A spring balancer on a robot arm is a steel can with compression springs inside and a rod that pulls out of one end. This part closes that end, holds the springs back and guides the rod.

Heights are from the can's mouth.
- Can: 120 mm outside, M112 x 2 thread inside, 17 mm deep.
- Springs: two, nested, 105 and 80 mm outside diameter, the inner one 63 mm inside, bearing 17 mm below the mouth with 2.5 to 5.2 kN. At 2.5 kN they are 386 mm long, free 526 mm.
- Rod: 25 mm, stroke 144 mm, in a bought bush of 28 mm outside diameter and 25 mm length.
- The eye on the rod comes down to 9 mm above the mouth.
- Air must pass freely in and out as the rod moves.
- It is fitted against the springs and must come off for service.
- Two per robot: 2,000 a year.

The bush needs 25 mm of length. I place it from 17 mm below the mouth, where the springs bear, to 8 mm above it, which leaves 1 mm under the rod's eye.

The part is turned from C45. Its M112 x 2 thread is 13 mm long and carries 5.2 kN over some 2,300 mm² of thread root, about 2 MPa, so a screwed head is ample and still comes off. A relief above the thread lets the 120 mm rim close flat on the can's mouth. That stops the head at a fixed depth and so fixes the springs' length. The rim slopes inward to the top, in line with the can's outside.

Two 8 mm holes go right through at a radius of 28 mm, where the inner spring covers no more than their outer edge. They let the air pass, and a pin spanner fits them to screw the head in.

The spanner only turns the head; it can't hold the springs. Under the seated head they are 140 mm shorter than free. With the balancer off the robot, the rod's eye stops the head after 1 mm. The head then screws out of the can together with the rod, the springs and the piston at the rod's lower end, and 139 mm and some 2.5 kN stay shut in between head and piston. So the springs are closed and let out only in a press. Both the eye and the piston, which keep the head and the springs from flying off, stay on the rod until the press holds the springs.

The model, in build123d:

```python
"""Can head. z runs up along the rod; the can's mouth is at z = 487."""

import math
from collections import namedtuple
from build123d import *

X, Y, Z = Vector(1, 0, 0), Vector(0, 1, 0), Vector(0, 0, 1)
CLEARANCE = {2.5: 2.9, 3: 3.4, 4: 4.5, 5: 5.5, 6: 6.6, 8: 9, 10: 11, 12: 13.5, 16: 17.5, 20: 22}  # ISO 273
Bearing = namedtuple("Bearing", "bore outer width")
POINT = 118  # drill point
Holes = namedtuple("Holes", "points out d depth tap pitch tap_depth bore bore_depth sink relief reamed", defaults=(0, 0, 0, 0, 0, 0, 0, False))


def facing(origin, out, across=None):
    """The plane at origin that looks along out."""
    return Plane(origin, x_dir=across if across is not None else Y if abs(out.X) > 0.9 else X, z_dir=out)


def circle(centre, out, radius, angles, start=0):
    """Points on a bolt circle: so many at even steps, or at the angles listed."""
    angles = [360 * k / angles for k in range(angles)] if isinstance(angles, int) else angles
    plane = facing(centre, out)
    return [plane.from_local_coords((radius * math.cos(math.radians(a + start)), radius * math.sin(math.radians(a + start)), 0)) for a in angles]


def drilled(points, out, d, depth, reamed=False):
    return Holes([Vector(p) for p in points], out, d, depth, reamed=reamed)


CAN_R = 60
CAN_TOP = 487
CAN_THREAD = 112
ROD_BUSH = Bearing(25, 28, 25)
SPRING_Z = 84
SPRING_L = 386
CAN_HEAD = [(ROD_BUSH.outer / 2, SPRING_Z + SPRING_L, 0.5), (CAN_THREAD / 2, SPRING_Z + SPRING_L, 1.5), (CAN_THREAD / 2, 483), (54.5, 483), (54.5, CAN_TOP), (CAN_R, CAN_TOP), (CAN_R, 489), (53, 495), (ROD_BUSH.outer / 2, 495, 0.5)]
CAN_HEAD_HOLES = drilled(circle(Z * 495, Z, 28, 2), Z, 8, 26)  # vents that take a pin spanner


def chamfered(profile):
    """The corners of a half section, with its chamfers."""
    points = []
    for before, here, after in zip(profile[-1:] + profile[:-1], profile, profile[1:] + profile[:1]):
        if len(here) > 2 and here[2]:
            points += [tuple(h + (o - h) * here[2] / math.dist(here[:2], other[:2]) for h, o in zip(here[:2], other)) for other in (before, after)]
        else:
            points.append(tuple(here[:2]))
    return points


def polygon(points):
    return Face(Wire.make_polygon([(*p, 0) for p in points]))


def turn(profile, plane=Plane.XY, mode=Mode.ADD):
    """Revolves a half section about the plane's normal."""
    revolve(plane.location * (Plane.XZ * polygon(chamfered(profile))), Axis(plane.origin, plane.z_dir), mode=mode)


def point_length(d):
    return d / 2 / math.tan(math.radians(POINT / 2))


def drill(*tables):
    """Cuts the holes of these tables; threads are plain, at their major diameter."""
    holes = []
    for h in tables:
        wide = (h.tap or h.d) / 2
        entry = h.bore / 2 or wide
        mouth = ([(h.sink / 2, 0), (entry, entry - h.sink / 2)] if h.sink else [(entry, 0)]) + [(entry, -h.bore_depth), (wide, -h.bore_depth)] * bool(h.bore)
        if h.relief:
            mouth = [(CLEARANCE[h.tap] / 2, 0), (CLEARANCE[h.tap] / 2, -h.relief), (wide, -h.relief - point_length(CLEARANCE[h.tap] - h.tap))]
        depth = max(h.depth, h.tap_depth)
        thread = [(wide, -h.tap_depth)] + [(h.d / 2, -h.tap_depth)] * (depth > h.tap_depth) if h.tap else []
        section = [(0, 0), *mouth, *thread, (h.d / 2, -depth), (0, -depth - point_length(h.d))]
        hole = Solid.revolve(Plane.XZ * polygon(section), 360, Axis.Z)
        holes += [facing(p, h.out).location * hole for p in h.points]
    if holes:
        add(holes, mode=Mode.SUBTRACT)


def turned(profile, *holes):
    """A round piece from its half section and its holes."""
    with BuildPart() as piece:
        turn(profile)
        drill(*holes)
    return piece.part


result = turned(CAN_HEAD, CAN_HEAD_HOLES)
```
